Objects of up to 3 kg rest on a robot's palm while four fingers press them down with about 12 N each, and they must not slide, even when oily. The surface lies on a double-curved plastic cover, held by adhesive tape. From the wrist's yaw axis (along, toward the little finger), the cover ends about 90 mm out at the index and ring fingers, 96 at the middle and 84 at the little one.

A tapered camera window runs from 27.5 to 53 mm, centred 3.8 mm across, 17 mm wide narrowing to 10, and its edge needs protection. The thumb's opening takes the corner up to 54 mm along, beyond -9 across. Cover screws at (86.5, 6.4) and (78, 27.7) may be hidden if they can be reached for repair; those at (45.5, 26) and (58.6, -33.1) stay open. 12,000 a year.

Weight and fingers together press with about 29 + 48 = 77 N. Over a field of some 1,700 mm² that is only 0.05 MPa, so grip decides the design and strength does not. The pad is NBR, which stands oil, pressed to the cover's own curve so that it lies without strain.

It is 1.2 mm thick: thin enough to bend and peel off when the two hidden screws are needed. The main field covers the palm behind the fingers, from 57.5 to about 92 mm, and leaves the other two screws open.

A rim 2.4 mm wide runs round the camera's window and takes the rub of objects there. A strip 2 mm wide joins it to the field, so both are moulded and placed as one piece.

Staggered dimples 0.4 mm deep, at 4.4 mm pitch, give the surface edges to hold by. Their centres stay at least 3 mm inside the outline, which keeps the border whole for peeling.

CAD program (CadQuery, mm):

```python
"""Palm pad. X runs along the hand from the wrist's yaw axis and Y toward the little finger; the gripping face looks to -Z."""

import math
import cadquery as cq

DRAFT = 1  # degrees; the sides of the cover's curve lean by 1.5 times this or more
FINGERS = {"index": (98, -27.3), "middle": (104, -4.8), "ring": (98, 17.7), "little": (92, 38.6)}
BACK_ROWS = [(17, -34.8, 35.8), (31, -36.4, 39.7), (47, -37.8, 44.2), (63, -38.2, 46.3),
             (78, -37.7, 47.6), (90, -37.4, 48), (99, -37.3, 48), (120, -37.3, 48)]
PALM_DEPTHS, PALM_FULLNESS = (-18.5, -19.5, -19, -17.6, -16.6, -16, -15.4, -14.4), 3.6
SEAM = 12
HEEL = 7
PALM_ROWS = [(*row, deep, 30, PALM_FULLNESS, SEAM) for row, deep in zip(BACK_ROWS, PALM_DEPTHS)]
PALM_SWELLS = [((50, -24), 16, 3.8), ((91, -19), 17, 5.6)]  # the balls of the thumb and of the index finger: where, reach, high
PALM_EDGE = 7.8
PALM_CAMERA = (35, 3.8)
RECESS = ((27.5, 8.6), (53, 5))
PALM_PAD, PALM_PAD_THICK, DIMPLE_PITCH = [(57.5, PALM_CAMERA[1], 3), (70, -30, 3), (87, -30, 4), (92.5, -6, 30), (88, 17, 30), (80, 40, 4), (69, 40, 3)], 1.2, 4.4
PAD_RIM, PAD_STRIP = 2.4, 2  # the pad reaches by a strip to a rim round the camera's recess
BLANK = 24  # the pad's outline is extruded from this far below the XY plane up to it


def contour(points):
    """The closed outline with corners (x, y, radius), at the foot of the blank."""
    ends = []
    for k, (x, y, r) in enumerate(points):
        corner = cq.Vector(x, y)
        a, b = ((cq.Vector(*points[(k + step) % len(points)][:2]) - corner).normalized() for step in (-1, 1))
        reach = r / math.tan(a.getAngle(b) / 2)
        ends.append((corner + a * reach, corner + b * reach))
    outline = cq.Workplane("XY", origin=(0, 0, -BLANK)).moveTo(ends[0][1].x, ends[0][1].y)
    for start, end in ends[1:] + ends[:1]:
        outline = outline.lineTo(start.x, start.y).tangentArcPoint((end.x, end.y), relative=False)
    return outline.close()


def section(x, y0, y1, deep, power, mid, slope):
    """The palm's outline across X at x: y0 to y1 wide at height mid, reaching down to deep. power: 2 an ellipse, 6 nearly square. It leans in from mid by slope; palm_roll sinks it."""
    y, half, high, count = (y0 + y1) / 2, (y1 - y0) / 2, deep - mid, 40
    lean, turns = min(slope * abs(high), 0.6 * half), [k * math.pi / 200 for k in range(201)]
    rise = [abs(math.sin(t)) ** (2 / power) if 0 < k < 200 else 0 for k, t in enumerate(turns)]
    across = [y + (half - lean * r) * math.copysign(abs(math.cos(t)) ** (2 / power), math.cos(t)) for t, r in zip(turns, rise)]
    fine = [(v, mid + r * (high + palm_roll(x, v))) for v, r in zip(across, rise)]
    run = [0]
    for a, b in zip(fine, fine[1:]):
        run.append(run[-1] + math.dist(a, b))
    points = [fine[0]]
    for k in range(1, count):
        s = run[-1] * k / count
        i = sum(r <= s for r in run) - 1
        points.append([a + (b - a) * (s - run[i]) / (run[i + 1] - run[i]) for a, b in zip(fine[i], fine[i + 1])])
    points.append(fine[-1])
    ways = [cq.Vector(0, -lean, way * high).normalized() * (run[-1] / count) for way in (1, -1)]
    curve = cq.Edge.makeSpline([cq.Vector(x, *p) for p in points], ways, parameters=list(range(count + 1)), scale=False)
    return cq.Wire.assembleEdges([curve, cq.Edge.makeLine(cq.Vector(x, y0, mid), cq.Vector(x, y1, mid))])


def rounded(row, following, depth):
    """Rows that close an end over depth, flat with an edge of that radius."""
    out = []
    for f in (0.12, 0.2, 0.3, 0.4, 0.5, 0.6, 0.7, 0.8, 0.87, 0.93, 0.97, 0.99, 1):
        share = depth * (1 - math.sqrt(1 - f * f)) / (following[0] - row[0])
        x, y0, y1, z0, z1 = (a + (b - a) * share for a, b in zip(row[:5], following))
        edge = depth * (1 - f)
        out.append((x, y0 + edge, y1 - edge, z0 + edge, z1 - edge, *row[5:]))
    return out


def even(rows, count):
    """Rows at even steps, on curves that pass through the given ones and never overshoot them."""
    steps = [math.hypot(b[0] - a[0], max(abs(v - u) for u, v in zip(a[1:5], b[1:5]))) for a, b in zip(rows, rows[1:])]
    rates = [[(v - u) / h for u, v in zip(a, b)] for a, b, h in zip(rows, rows[1:], steps)]
    slopes = [rates[0], *([2 * p * q / (p + q) if p * q > 0 else 0 for p, q in zip(a, b)] for a, b in zip(rates, rates[1:])), rates[-1]]
    out = []
    for i in range(count):
        s, k = i * sum(steps) / (count - 1), 0
        while k < len(steps) - 1 and s > steps[k]:
            s, k = s - steps[k], k + 1
        t, h = s / steps[k], steps[k]
        out.append([(1 + 2 * t) * (1 - t) ** 2 * a + t * (1 - t) ** 2 * h * p + t * t * (3 - 2 * t) * b + t * t * (t - 1) * h * q
                    for a, b, p, q in zip(rows[k], rows[k + 1], slopes[k], slopes[k + 1])])
    return out


def laid(rows, wall, count):
    if wall:
        near = [(rows[max(k - 1, 0)], rows[min(k + 1, len(rows) - 1)]) for k in range(len(rows))]
        rows = [(r[0], *(r[i] + wall * math.hypot(1, (b[i] - a[i]) / (b[0] - a[0])) * (1 if i % 2 else -1) for i in range(1, 5)), *r[5:])
                for r, (a, b) in zip(rows, near)]
        rows[0] = (rows[0][0] + wall, *rows[0][1:])
        rows[-1] = (rows[-1][0] + 1, *rows[-1][1:])
    return even(rounded(rows[0], rows[1], HEEL - wall) + rows[1:], count)


def blend(points, x):
    """A smooth step through the points (x, value)."""
    k = min(max(sum(p[0] <= x for p in points), 1), len(points) - 1)
    (x0, a), (x1, b) = points[k - 1], points[k]
    t = min(max((x - x0) / (x1 - x0), 0), 1)
    return a + (b - a) * t * t * (3 - 2 * t)


def knuckle_edge(across, before):
    """Where a cover ends: `before` each knuckle, and in a smooth step between them."""
    points = [(y + side * 7, x - before) for x, y in FINGERS.values() for side in (-1, 1)]
    return blend(points, across)


def palm_roll(x, y):
    """The palm rolls off toward the fingers, and swells over the thumb's gears and motors."""
    return blend([(-12, 0), (9, 8)], x - knuckle_edge(y, PALM_EDGE)) - sum(high * math.exp(-(math.dist((x, y), at) / reach) ** 2) for at, reach, high in PALM_SWELLS)


def palm_skin(wall=0):
    """A smooth solid along X through the palm's rows, below the seam. A negative wall makes it that much larger."""
    rows = laid(PALM_ROWS, wall, 32)
    near = [(rows[max(k - 1, 0)], rows[min(k + 1, len(rows) - 1)]) for k in range(len(rows))]
    steep = [min(math.hypot(1, max(abs(b[1] - a[1]), abs(b[2] - a[2])) / (b[0] - a[0])), 4) for a, b in near]
    lean = math.tan(math.radians(1.5 * DRAFT))
    return cq.Solid.makeLoft([section(x, y0, y1, z0, n, mid, lean * s) for (x, y0, y1, z0, _, n, mid), s in zip(rows, steep)])


def skin_height(solid, x, y):
    """The height of the solid's underside at (x, y)."""
    inside = cq.Edge.makeLine(cq.Vector(x, y, -40), cq.Vector(x, y, 0)).intersect(solid)
    return min(v.Z for v in inside.Vertices())


def recess_plan(grow):
    (near, wide), (far, narrow), y = *RECESS, PALM_CAMERA[1]
    return [(near - grow, y - wide - grow, 3 + grow), (far + grow, y - narrow - grow, 4 + grow), (far + grow, y + narrow + grow, 4 + grow), (near - grow, y + wide + grow, 3 + grow)]


def make_palm_pad():
    outer, outline = palm_skin(-PALM_PAD_THICK), contour(PALM_PAD)
    border = outline.val()
    field = outline.extrude(BLANK)

    (x, y, _), far = PALM_PAD[0], RECESS[1][0]
    strip = cq.Workplane("XY", origin=(far, y, -BLANK)).box(x + 3 - far, PAD_STRIP, BLANK, centered=(False, True, False))
    blank = (
        field.union(strip)
        .union(contour(recess_plan(PAD_RIM)).extrude(BLANK))
        .cut(contour(recess_plan(0)).extrude(BLANK))
    )
    pad = cq.Workplane(obj=outer).intersect(blank).cut(cq.Workplane(obj=palm_skin()))

    grid = [(63 + DIMPLE_PITCH * row, -26.4 + DIMPLE_PITCH * (column + row % 2 / 2)) for row in range(6) for column in range(15)]
    dimples = [(x, y) for x, y in grid
               if field.val().isInside(cq.Vector(x, y, -BLANK / 2)) and border.distance(cq.Vertex.makeVertex(x, y, -BLANK)) > 3]
    balls = (
        cq.Workplane("XZ")
        .pushPoints([(x, skin_height(outer, x, y) - 0.8, -y) for x, y in dimples])
        .sphere(1.2, combine=False)
    )
    return pad.cut(balls)


result = make_palm_pad()
```
